A lithium pouch cell lies on the back of a toy robot, outside its body shell. This cover protects it from the child and looks like a small pack behind the neck.

Measure from the flat back, and up from the joint with the cover below.

- Cell: 40 mm wide, 20 high, 8 thick, centred 10.6 mm up. It may swell by 2.5 mm in thickness.
- Pocket rim round the cell: 43.4 mm wide outside, up to 22.3 mm high, standing 5.5 mm off the back.
- The lower cover stands 19 mm off the back, and its end wall bounds the space below the cell. At the back this wall starts 0.2 mm below the joint, and it leans 2.5° away from it. A notch in its middle, 12 mm wide and 8 deep, passes the cell's leads.
- The back can carry posts anywhere outside the rim, within 35 mm of the middle.
- The head turns above it, 40 mm up.
- It must open only with a tool, and nothing may be poked through to the cell.
- Drops on hard floors.
- 60,000 a year.

Nothing may touch the cell, even when it swells or the robot falls on its back. I make a closed hood with no slots, in black ABS with 2 mm walls, moulded with a straight pull off the back. It stands up to 27 mm deep, far beyond the 10.5 mm that a swollen cell needs, and ends 25 mm up, clear of the head.

The cell starts only 0.6 mm above the joint, so a full lower wall would cut into it. I notch that wall 45 mm wide and 11.5 mm deep, and the neighbouring cover's end wall stands before the gap. A notch of 10.5 mm would leave a fully swollen cell no clearance; this one leaves it 1 mm.

That wall alone doesn't guard the cell. Both end walls lean 2.5° away from the joint, so the slit between them would be 1.2 mm wide at the notch's edge, and a pin pushed down it would reach the pouch. So the notch has a ledge along its edge, on the wall's outside, 1 mm proud, 1.5 mm thick and reaching 3 mm past the notch at each end. Under these ends the wall is thickened down to the back, from 1 mm at the ledge to nothing, or a pin could still slip in from the side. This narrows the slit to 0.2 mm all round the notch. The core that forms the notch also forms the ledge's underside and the thickened ends, which taper toward the back, so the pull stays straight. The ledge laps over the lower cover's foot, so this hood goes on last and comes off first.

Two 2.6 mm screws hold it, 27 mm either side of the middle and 8.8 mm up, where the bosses clear the pocket's rim by over 1 mm. The bosses stop 6 mm off the back, to meet posts of that height. Their heads sit deep in wells.

The model, in build123d:

```python
"""Backpack. The joint with the cover below is at y = 280.2, and y runs up; the flat back is z = 0, and the hood stands toward -z."""

import math
from functools import cache
from build123d import *

WALL = 2.0
LIP, LIP_HEIGHT, LIP_PLAY = 0.9, 1.2, 0.1
SKIN_DRAFT = math.tan(math.radians(2.5))
DRAFT = math.tan(math.radians(0.7))
RIB = 1.2  # at the tip
REACH = 70  # beyond every wall
BODY_SCREW = (2.6, 8, 4.9, 2.1)
SPIGOT = 1.0
SCREW_FLOOR = 1.6
PILOT_DEPTH, DEEP_MEET = 9.3, 10  # a boss is cored this many screw diameters; in deep shells the bosses meet past the seam, so that this reaches the wall
BACKPACK = [(280.2, 35.5, (34.7, 19), (28, 27)), (295, 35.5, (34.7, 19), (28, 27)), (303, 31, (30.3, 17), (25, 24)), (305.5, 23, (22.5, 13), (18, 18))]
BACKPACK_STAND = 6
BACKPACK_SCREWS = [(27, 289)]
CELL_SIZE = (40, 8, 20)
CELL_SWELL = 2.5
CELL_CLEARANCE, LEDGE = 1, (3, 1.5)  # from the swollen cell to the notch's edge; the ledge's reach past the notch, and its thickness


def leaning(rows, k, lean):
    """The first and the last row lean inward, which gives a body's ends their draft."""
    return lean * (1 - 2 * k / (len(rows) - 1))


def symmetric(rows, lean=SKIN_DRAFT):
    """The net of a skin that is the same left and right."""
    net = []
    for k, (y, width, *corners) in enumerate(rows):
        half = [(width, y, 0), *((x, (own[0] if own else y) + leaning(rows, k, lean) * z, z) for x, z, *own in corners)]
        net.append([(-x, y, z) for x, y, z in half] + half[::-1])
    return net


def blended(lengths, blend):
    """A chain of straights with its corners blended over that distance: for each span, its poles as (point, share of the way to the next)."""
    shares = [min(blend / length, 0.5) if length > 2.6 * blend else 0.5 for length in lengths]
    spans, last = [], len(lengths) - 1
    for k, share in enumerate(shares):
        start, end = share * (k > 0), 1 - share * (k < last)
        if end > start:
            spans.append([(k, start), (k, end)])
        if k < last:
            spans.append([(k, end), (k, 1), (k + 1, shares[k + 1])])
    return spans


def inset_net(net, depth):
    """The net of corner points moved inward by depth; the rim stays on the parting plane and the ends stay flat."""
    rows, columns = len(net), len(net[0])
    facing = lambda i, j: (net[i + 1][j + 1] - net[i][j]).cross(net[i + 1][j] - net[i][j + 1]).normalized()
    ends = {i: (net[i][-1] - net[i][0]).cross(net[i][columns // 2] - net[i][0]).normalized() * way for i, way in ((0, 1), (rows - 1, -1))}
    moved = []
    for i, row in enumerate(net):
        moved.append([])
        for j, point in enumerate(row):
            faces = [(facing(a, b), -depth) for a in (i - 1, i) for b in (j - 1, j) if 0 <= a < rows - 1 and 0 <= b < columns - 1]
            fixed = [(ends.get(i), -depth)] * (i in ends) + [(Vector(0, 0, 1), 0)] * (j in (0, columns - 1))
            shift = Vector()
            for _ in range(12):
                shift += sum((n * (d - shift.dot(n)) for n, d in faces), Vector()) / len(faces)
                for n, d in fixed * 4:
                    shift += n * (d - shift.dot(n))
            moved[-1].append(point + shift)
    return moved


def sculpt(net, inset=0, blend=(3, 3), side=1):
    """Half a body, standing on the parting plane z = 0: a loft along y through rows of corner points, blended across and along."""
    net = [[Vector(p) for p in row] for row in net]
    across = blended([sum((r[j + 1] - r[j]).length for r in net) / len(net) for j in range(len(net[0]) - 1)], blend[0])
    along = blended([((a[0] - b[0]).length + (a[-1] - b[-1]).length) / 2 for a, b in zip(net, net[1:])], blend[1])
    net = [[Vector(p.X, p.Y, side * p.Z) for p in row] for row in (inset_net(net, inset) if inset else net)]
    between = lambda row, j, v: row[j] * (1 - v) + row[j + 1] * v
    pole = lambda i, u, j, v: between(net[i], j, v) * (1 - u) + between(net[i + 1], j, v) * u
    faces = [Face.make_bezier_surface([[pole(*a, *b) for b in span] for a in step]) for step in along for span in across]
    ends = [[Edge.make_bezier(*[pole(*a, *b) for b in span]) for span in across] for a in (along[0][0], along[-1][-1])]
    rims = [Edge.make_bezier(*[pole(*a, *b) for a in step]) for b in (across[0][0], across[-1][-1]) for step in along]
    chords = [Edge.make_line(row[0], row[-1]) for row in (net[0], net[-1])]
    faces += [Face(Wire([*edges, chord])) for edges, chord in zip(ends, chords)] + [Face(Wire(rims + chords))]
    return Solid(Shell(faces))


def both(points):
    """Each point and its mirror image across x = 0."""
    return [(way * x, y) for x, y in points for way in ((1, -1) if x else (1,))]


def polar(radius, angle, centre=(0, 0)):
    return centre[0] + radius * math.cos(math.radians(angle)), centre[1] + radius * math.sin(math.radians(angle))


def rectangle(width, height, centre=(0, 0)):
    return [(centre[0] + x * width / 2, centre[1] + y * height / 2) for x, y in ((-1, -1), (1, -1), (1, 1), (-1, 1))]


def outline(points, radius=0, grow=0, z=0):
    """A counter-clockwise polygon, grown all round, with rounded corners."""
    corners, spans = [Vector(x, y, z) for x, y in points], []
    for before, at, after in zip(corners[-1:] + corners, corners, corners[1:] + corners[:1]):
        a, b = (at - before).normalized(), (after - at).normalized()
        turn, out = math.atan2(a.cross(b).Z, a.dot(b)), (a + b).cross(Vector(0, 0, 1)).normalized()
        tip = at + out * (grow / math.cos(turn / 2))
        fits = min(radius, 0.45 * min((at - before).length, (after - at).length) / abs(math.tan(turn / 2)))
        r = max(fits + grow * math.copysign(1, turn), 0.25) if radius else 0
        run = r * abs(math.tan(turn / 2))
        spans.append((tip - a * run, tip - out * math.copysign(r / math.cos(turn / 2) - r, turn), tip + b * run))
    edges = []
    for span, following in zip(spans, spans[1:] + spans[:1]):
        edges += [Edge.make_three_point_arc(*span)] if radius else []
        edges.append(Edge.make_line(span[2], following[0]))
    return Wire(edges)


def stack(points, levels, radius=0):
    """A loft of one outline through levels (z, grown by)."""
    return Solid.make_loft([outline(points, radius, grow, z) for z, grow in levels], ruled=True)


def prism(points, z0, z1, radius=0, grow=0, draft=0):
    """An outline from z0 to z1; it widens by the draft on the way."""
    if not draft:
        return Solid.extrude(Face(outline(points, radius, grow, z0)), (0, 0, z1 - z0))
    return stack(points, [(z0, grow), (z1, grow + draft * abs(z1 - z0))], radius)


def hipped(centre, levels, turn=0):
    """A loft of rectangles (z, width, height)."""
    return Location((*centre, 0), turn) * Solid.make_loft([outline(rectangle(w, h), z=z) for z, w, h in levels], ruled=True)


def post(at, radius, z0, z1, draft=DRAFT):
    """A round post from z0 to z1; it widens by the draft on the way."""
    base, height = Plane((*at, z0), x_dir=(1, 0, 0), z_dir=(0, 0, z1 - z0)), abs(z1 - z0)
    return Solid.make_cone(radius, radius + draft * height, height, base) if draft else Solid.make_cylinder(radius, height, base)


def rib(start, end, tip, side, thickness=RIB):
    """A rib from its tip out to the wall on that side."""
    way = Vector(*end) - Vector(*start)
    middle = (Vector(*start) + way / 2)
    more = 2 * DRAFT * (REACH - side * tip)
    return hipped((middle.X, middle.Y), [(tip, way.length, thickness), (side * REACH, way.length + more, thickness + more)], math.degrees(math.atan2(way.Y, way.X)))


def turned(profile, plane=Plane.XY, side=0):
    """A profile (radius, along) revolved about the plane's normal; with side, only the half on that side of z = 0."""
    start = Plane(plane.origin, x_dir=plane.z_dir.cross(Vector(0, 0, 1)) * -side, z_dir=plane.z_dir) if side else plane
    face = Face(Wire.make_polygon([start.from_local_coords((r, 0, z)) for r, z in profile]))
    return Solid.revolve(face, 180 if side else 360, Axis(start.origin, start.z_dir))


def threaded_boss(at, screw, tip, root, draft=DRAFT):
    """The boss that a tapping screw cuts its thread into."""
    return post(at, screw[0], tip, root, draft) - post(at, 0.42 * screw[0], tip, tip + math.copysign(min(abs(root - tip), PILOT_DEPTH * screw[0]), root - tip), -DRAFT)


def well_boss(at, screw, tip, side):
    return post(at, screw[2] / 2 + 1.45, tip, side * REACH)


def well(at, screw, tip, side, spigot=SPIGOT, under_head=SCREW_FLOOR):
    """What is cored out of a well boss: the seat for the mating boss, the clearance hole and the well for the head."""
    seat, floor, head, length = screw[0] + 0.1, spigot + under_head, screw[2] / 2 + 0.25, REACH - side * tip
    mouth = [(0, -0.5), (seat + 0.1, -0.5), (seat, spigot), (screw[0] / 2 + 0.15, spigot)] if spigot else [(0, -0.5), (screw[0] / 2 + 0.15, -0.5)]
    return turned([*mouth, (screw[0] / 2 + 0.15, floor), (head, floor), (head + DRAFT * length, length), (0, length)],
                  Plane((*at, tip), x_dir=(1, 0, 0), z_dir=(0, 0, side)))


def rim(bodies):
    """The outline of a skin on the parting plane."""
    faces = [f for body in bodies for f in body.faces().filter_by(Plane.XY) if abs(f.center().Z) < 1e-4]
    faces = [f if f.normal_at().Z > 0 else -f for f in faces]
    return faces[0].fuse(*faces[1:]) if len(faces) > 1 else faces[0]


def ties(at, radius, room, side, tip=0):
    """Webs that join a boss fully to the walls close beside it."""
    ways = {}
    for gap, nearest, _ in sorted((edge.distance_to_with_closest_points(Vector(*at)) for edge in room.edges()), key=lambda found: found[0]):
        angle = math.degrees(math.atan2(nearest.Y - at[1], nearest.X - at[0]))
        if 0.7 * radius < gap < radius + 1.3 and all(abs((angle - other + 180) % 360 - 180) > 55 for other in ways):
            ways[angle] = gap
    if len(ways) == 2:  # in a corner
        corner = sum((Vector(*polar(gap, angle)) for angle, gap in ways.items()), Vector())
        ways[math.degrees(math.atan2(corner.Y, corner.X))] = corner.length
    return [rib(polar(0.65 * radius, angle, at), polar(gap + 1, angle, at), tip, side, 1.4 * radius) for angle, gap in ways.items()]


def half_shell(skin, side, screws=(), screw=BODY_SCREW, inside=(), raised=(), dents=(), wall=WALL, lip=LIP, deep=()):
    """The half of a hollow skin on that side. Screws (x, y) go in from side -1, or from the side given third; side 1 has the locating lip.
    inside: ribs and bosses, which run out into the wall; raised: what stands on the outside; dents: what is sunk into it;
    deep: the screws whose bosses meet past the seam, on side 1."""
    heads = [at[:2] for at in screws if side == (*at, -1)[2]]
    threads = [at[:2] for at in screws if at[:2] not in heads]
    ring = lambda a, b: rim(skin(-1, a)).cut(rim(skin(-1, b)))
    pulled = lambda faces, height: [Solid.extrude(f, (0, 0, -height)) for f in faces.faces() if f.area > 3]
    meet = lambda at: DEEP_MEET if at in deep else 0
    webs = [web for points, radius in ((heads, screw[2] / 2 + 1.45), (threads, screw[0])) for at in points
            for web in ties(at, radius, rim(skin(side, wall)), side, meet(at) if side > 0 else 0)]
    with BuildPart() as room:
        add(skin(side, wall))
        if screws or inside:
            add([*(well_boss(at, screw, meet(at), side) for at in heads), *(threaded_boss(at, screw, meet(at) - side * SPIGOT, side * REACH) for at in threads),
                 *webs, *inside], mode=Mode.SUBTRACT)
    with BuildPart() as shell:
        add([*skin(side, 0), *raised])
        add([room.part, *(pulled(ring(lip, wall + 0.15), LIP_HEIGHT + 0.2) if lip and side < 0 else ())], mode=Mode.SUBTRACT)
        if deep and side < 0:
            add([post(at, screw[2] / 2 + 1.45, DEEP_MEET, 0) for at in deep])
        add([*dents, *(well(at, screw, meet(at), side) for at in heads)], mode=Mode.SUBTRACT)
        standing = [threaded_boss(at, screw, -side * SPIGOT, 0) for at in threads if at not in deep]
        if lip and side > 0:
            standing += pulled(Compound(ring(LIP + LIP_PLAY, 2 * LIP + LIP_PLAY).intersect(rim([shell.part]))), LIP_HEIGHT)
        if standing:
            add(standing)
    return shell.part


def screwed_cover(skin, screws, stand, notch, dents=(), under_head=SCREW_FLOOR, raised=()):
    """A cover on the back, screwed from outside onto posts; notch: width and depth, in the wall where the two covers meet."""
    return half_shell(skin, -1, inside=[well_boss(at, BODY_SCREW, -stand, -1) for at in screws], lip=False, raised=raised,
                      dents=[prism(rectangle(notch[0], 6.4, (0, BACKPACK[0][0])), 0, -notch[1], draft=-DRAFT),
                             *(well(at, BODY_SCREW, -stand, -1, 0, under_head) for at in screws), *dents])


@cache
def backpack_skin(side, inset):
    return [sculpt(symmetric(BACKPACK), inset, (6, 6), side)]


@cache
def make_backpack():
    """A closed hood over the cell, with room for the pouch to swell. A guard keeps pins out of the slit between the covers: its face is parallel to
    the neighbour's wall, and the notch leaves a ledge and two thickened ends of it. Its sides narrow away from the back, for the pull."""
    width, depth = CELL_SIZE[0] + 5, CELL_SIZE[1] + CELL_SWELL + CELL_CLEARANCE
    span, top = width + 2 * LEDGE[0], depth + LEDGE[1]
    guard = hipped((0, BACKPACK[0][0] + 0.5), [(0, span, 1), (-top, span - 2 * DRAFT * top, 1 + 2 * SKIN_DRAFT * top)])
    return screwed_cover(backpack_skin, both(BACKPACK_SCREWS), BACKPACK_STAND, (width, depth), raised=[guard])


result = make_backpack()
```
